Please design the upper body of a round floor robot, 0.7 kg, that bumps into walls at 0.2 m/s. Datum: body axis, z from the floor, front −y.

- Base: radius 122, underside z 9.5, notched at 0 and 180° to x ±118.6, 21 wide. Six posts on radius 110 at 10, 52, 128, 170, 250, 290°: 6 mm sockets, seat z 40, 2.9 holes through a 1.8 floor, open below.
- Two top covers, 231 across, rest at z 55.2, edge foot z 52.8. Their 8 mm legs at −10, 90, 190, 207, 260, 280, 333° hook under z 43; 2.9 pegs at (±98, −32), (±60, −50). The rear one is lifted by fingernail; the front one has a recess underneath at (0, −50), 5.4 across and 0.4 deep, for a gate pip.
- Dust box 172 x 105.5, corners R14, centre y 13.25, with ears 177.8 x 48; clicks under z 42.
- Button sleeve 34.2 square at y −74, crossed by a 41 x 8 guide.
- Rear: USB-C grip 12.35 x 6.5 at z 25; fan air around x −30.

Brush tips sweep radius 140; stay inside 130. 200,000 a year.

The shell is the visible face, takes the bumps and locates everything that lifts out. It is one ABS moulding with a polished upper cavity. The wall is 2 mm thick on a 125 mm radius, so the brushes reach 15 mm past it.

Six 5.6 mm bosses drop into the posts' sockets and centre the shell. A 2.6 x 10 screw passes the 1.8 mm floor and holds in 8.2 mm of plastic.

The covers' legs pass through slots in the ledge and hook under the slots' lower edge at z 43. Since each slot is open from above, no slide is needed there. The well for the dust box ends at z 42 for the same kind of catch.

Two side notches, 15 mm wide and 3.5 mm deep, run down the whole wall, which is carried round behind them and stands in the base's notches. There the rim is cut down to the ledge at z 52, so a nail gets under the lid's foot. One slide at the rear forms the 13.4 x 7.4 mm plug window and four exhaust slots of 15 x 3 mm.

CAD program (FreeCAD, mm):

```python
"""Shell."""

import math
import FreeCAD as App
import Part
from FreeCAD import Vector

DRAFT, SLIM = 1, 0.6  # usual and least draft
WALL = 1.8
RADIUS = 125
BASE, LEDGE, RIM, TOP = 9.5, 52, 55.5, 57  # underside, ledge round the top, rim, top
DECK = TOP - WALL
BORE = RADIUS - 2  # inside of the shell's wall, at its foot
RIM_R, GROOVE_R, GROOVE_Z = 120.7, 118.7, 51.2
NOTCH_W, NOTCH_X = 15, 121.5
TOP_R = 115.6
BUTTON_Y = -74
LARGE_PILOT = 2.05
LARGE_BOSS = 5.6
CASE_R, CASE_ANGLES, CASE_Z = 110, (10, 52, 128, 170, 250, 290), 40
LID_LEGS, PANEL_LEGS = (-10, 90, 190), (207, 260, 280, 333)
LEG_W = 8
CATCH_Z = 43
LID_PEGS, PANEL_PEGS, PEG_D = [(98, -32), (-98, -32)], [(60, -50), (-60, -50)], 3
NECK_W = 30.2
NECK_R = 6
GUIDE_X = 16.5
GUIDE_D = 3.7
GATE_AT = (0, -50)  # pip on the shell's deck where its sprue is cut off
EXHAUST_X, EXHAUST_PITCH, EXHAUSTS = -30, 6, 4
BOX_W, BOX_FRONT, BOX_BACK, BOX_R = 172, -39.5, 66, 14
BOX_Y = (BOX_FRONT + BOX_BACK) / 2
BOX_WELL_Z = 42
COVER_X = 88.9
COVER_EAR_L = 48
USB_Z = 25


def lean(height, angle=DRAFT):
    return abs(height) * math.tan(math.radians(angle))


def polar(r, angle):
    return r * math.cos(math.radians(angle)), r * math.sin(math.radians(angle))


def outline(corners, z=0, inset=0):
    """A closed wire at the height z round corners (x, y, radius), drawn in by the inset."""
    points = [Vector(x, y, z) for x, y, r in corners]
    bends = []
    for k, (x, y, r) in enumerate(corners):
        back = (points[k - 1] - points[k]).normalize()
        ahead = (points[(k + 1) % len(points)] - points[k]).normalize()
        inward = (back + ahead).normalize()
        half = back.getAngle(ahead) / 2
        corner = points[k] + inward * (inset / math.sin(half))
        if r:
            r -= inset
            reach = r / math.tan(half)
            bends.append((corner + back * reach, corner + inward * (r / math.sin(half) - r), corner + ahead * reach))
        else:
            bends.append((corner,))
    edges = []
    for k, bend in enumerate(bends):
        edges.append(Part.LineSegment(bends[k - 1][-1], bend[0]).toShape())
        if len(bend) == 3:
            edges.append(Part.Arc(*bend).toShape())
    return Part.Wire(edges)


def section(*points, blend=None):
    """A half section in (r, z), revolved; blend maps corners, by number, to radii."""
    blend = blend or {}
    half = Part.Face(outline([(r, z, blend.get(k, 0)) for k, (r, z) in enumerate(points)]))
    half.rotate(Vector(0, 0, 0), Vector(1, 0, 0), 90)
    return half.revolve(Vector(0, 0, 0), Vector(0, 0, 1), 360)


def oblong(x0, x1, y0, y1, r=0):
    return [(x0, y0, r), (x1, y0, r), (x1, y1, r), (x0, y1, r)]


def square(width, r=0):
    return oblong(-width / 2, width / 2, -width / 2, width / 2, r)


def slab(plan, root, tip, angle=DRAFT):
    """A drafted extrusion: the plan lies at the height root, and narrows toward tip."""
    return Part.makeLoft([outline(plan, root), outline(plan, tip, lean(tip - root, angle))], True, True)


def peg(d, root, tip, at=(0, 0), angle=DRAFT):
    """A drafted boss or cored hole, d across at its tip."""
    way = Vector(0, 0, 1 if tip > root else -1)
    return Part.makeCone(d / 2 + lean(tip - root, angle), d / 2, abs(tip - root), Vector(*at, root), way)


def hole(d, mouth, end, at=(0, 0), lead=0.3, angle=0):
    """A hole, d across at the height mouth, with a lead-in chamfer; a deep one narrows toward its end by the angle."""
    way = math.copysign(lead, end - mouth)
    solid = section((0, mouth), (d / 2 + lead, mouth), (d / 2, mouth + way), (d / 2 - lean(end - mouth, angle), end), (0, end))
    return solid.translated(Vector(*at, 0))


def slot(x, y, length, width, z):
    """An upright slot's wire at the height z, round its centre."""
    r = width / 2
    h = length / 2 - r
    a, b = Vector(x + r, y - h, z), Vector(x + r, y + h, z)
    c, d = Vector(x - r, y + h, z), Vector(x - r, y - h, z)
    return Part.Wire([
        Part.LineSegment(a, b).toShape(),
        Part.Arc(b, Vector(x, y + h + r, z), c).toShape(),
        Part.LineSegment(c, d).toShape(),
        Part.Arc(d, Vector(x, y - h - r, z), a).toShape()])


def turns(solid, angles):
    return [solid.rotated(Vector(0, 0, 0), Vector(0, 0, 1), a) for a in angles]


def box_plan(grow):
    return oblong(-BOX_W / 2 - grow, BOX_W / 2 + grow, BOX_FRONT - grow, BOX_BACK + grow, BOX_R + grow)


def ear_plan(grow):
    return oblong(-COVER_X - grow, COVER_X + grow, BOX_Y - COVER_EAR_L / 2 - grow, BOX_Y + COVER_EAR_L / 2 + grow, 1 + grow)


def guide_window(grow):
    r = GUIDE_D / 2 + 2 + grow
    return oblong(-GUIDE_X - r, GUIDE_X + r, -r, r, r - 0.5)


def leg_slot():
    return slab(oblong(TOP_R - 1.9, TOP_R + 0.45, -LEG_W / 2 - 0.4, LEG_W / 2 + 0.4), LEDGE, CATCH_Z, SLIM)


CASE_AT = [polar(CASE_R, a) for a in CASE_ANGLES]
EXHAUST_AT = [EXHAUST_X + (k - (EXHAUSTS - 1) / 2) * EXHAUST_PITCH for k in range(EXHAUSTS)]

under, step = LEDGE - WALL, TOP_R - 2.1
shell = section(
    (BORE, BASE), (RADIUS, BASE), (RADIUS - lean(RIM - BASE, SLIM), RIM), (RIM_R, RIM),
    (GROOVE_R + 0.4, GROOVE_Z), (GROOVE_R - 0.4, GROOVE_Z), (GROOVE_R - 0.6, LEDGE),
    (step, LEDGE), (step - 0.1, DECK - 1.3), (step - 1.5, DECK), (0, DECK),
    (0, DECK - WALL), (step - 2, DECK - WALL), (step - WALL, under), (GROOVE_R - 1.7, under), (GROOVE_R - 1.3, under - 0.6),
    (GROOVE_R + 1.6, under - 0.6), (RIM_R + 0.8, RIM - 2.2), (BORE - lean(RIM - 2.2 - BASE, SLIM), RIM - 2.2), blend={2: 0.6, 3: 0.6})

# side notches, with the wall carried round behind them
backing = slab(oblong(NOTCH_X - 2.1, RADIUS + 2, -NOTCH_W / 2 - 2.2, NOTCH_W / 2 + 2.2, 2.5), LEDGE, BASE, SLIM)
backing = backing.multiFuse([
    slab(oblong(GROOVE_R - 1, NOTCH_X, -NOTCH_W / 2, NOTCH_W / 2), LEDGE, under + 0.2),
    slab(oblong(RIM_R, RADIUS, -NOTCH_W / 2 - 2.2, NOTCH_W / 2 + 2.2), RIM - 1, LEDGE, SLIM)])
backing = backing.common(peg(2 * (BORE + 0.5), BASE, RIM))
notch = [
    (NOTCH_X, 1 - NOTCH_W / 2, 2.2), (RADIUS + 2.5, -1 - NOTCH_W / 2, 0),
    (RADIUS + 2.5, 1 + NOTCH_W / 2, 0), (NOTCH_X, NOTCH_W / 2 - 1, 2.2)]
shell = shell.multiFuse(turns(backing, (0, 180)))
for cutter in (
        slab(notch, RIM + 0.5, BASE - 1, SLIM),
        slab(oblong(GROOVE_R - 1, RADIUS, 0.6 - NOTCH_W / 2, NOTCH_W / 2 - 0.6), RIM + 0.5, LEDGE, 3),
        slab(oblong(NOTCH_X - 3, RADIUS, -2, 2), BASE, BASE + 1.5, 10)):  # pry slot
    shell = shell.cut(turns(cutter, (0, 180)))

# well for the dust box, and the opening for the button
shell = shell.multiFuse([
    slab(box_plan(0.4 + 1.6), DECK - WALL, BOX_WELL_Z),
    slab(ear_plan(0.55 + 1.6), DECK - WALL, BOX_WELL_Z)])
shell = shell.cut(slab(box_plan(0.45), DECK, BOX_WELL_Z))
shell = shell.cut(slab(ear_plan(0.6), DECK, BOX_WELL_Z))
for plan in (square(NECK_W + 4.7, NECK_R + 2.3), guide_window(0.4)):
    shell = shell.cut(slab(plan, DECK, DECK - WALL).translated(Vector(0, BUTTON_Y, 0)))

# keepers for the legs of lid and panel, and holes for their pegs
keeper = slab(oblong(TOP_R - 1.1, TOP_R + 1.9, -LEG_W / 2 - 1.7, LEG_W / 2 + 1.7), under + 0.1, CATCH_Z, SLIM)
shell = shell.multiFuse(turns(keeper, LID_LEGS + PANEL_LEGS))
shell = shell.cut(turns(leg_slot(), LID_LEGS + PANEL_LEGS))
shell = shell.cut([hole(PEG_D + 0.3, DECK, DECK - WALL, at) for at in LID_PEGS + PANEL_PEGS])
shell = shell.fuse(peg(4.4, DECK, RIM, GATE_AT))
shell = shell.multiFuse([peg(LARGE_BOSS, DECK - 1.5, CASE_Z, at) for at in CASE_AT])
shell = shell.cut([hole(LARGE_PILOT, CASE_Z, LEDGE, at, angle=SLIM) for at in CASE_AT])

# rear wall: a window for the grip of a USB-C plug, and exhaust slots
outside, inside = -RADIUS - 1, -RADIUS + 10
slim = 2 * lean(inside - outside)
windows = [slab(oblong(-6.7, 6.7, USB_Z - 3.7, USB_Z + 3.7, 2.5), outside, inside)]
for x in EXHAUST_AT:
    windows.append(Part.makeLoft([slot(x, 29, 15, 3, outside), slot(x, 29, 15 - slim, 3 - slim, inside)], True, True))
shell = shell.cut([w.rotated(Vector(0, 0, 0), Vector(1, 0, 0), 90) for w in windows])

result = shell.removeSplitter()
Part.show(result)
```
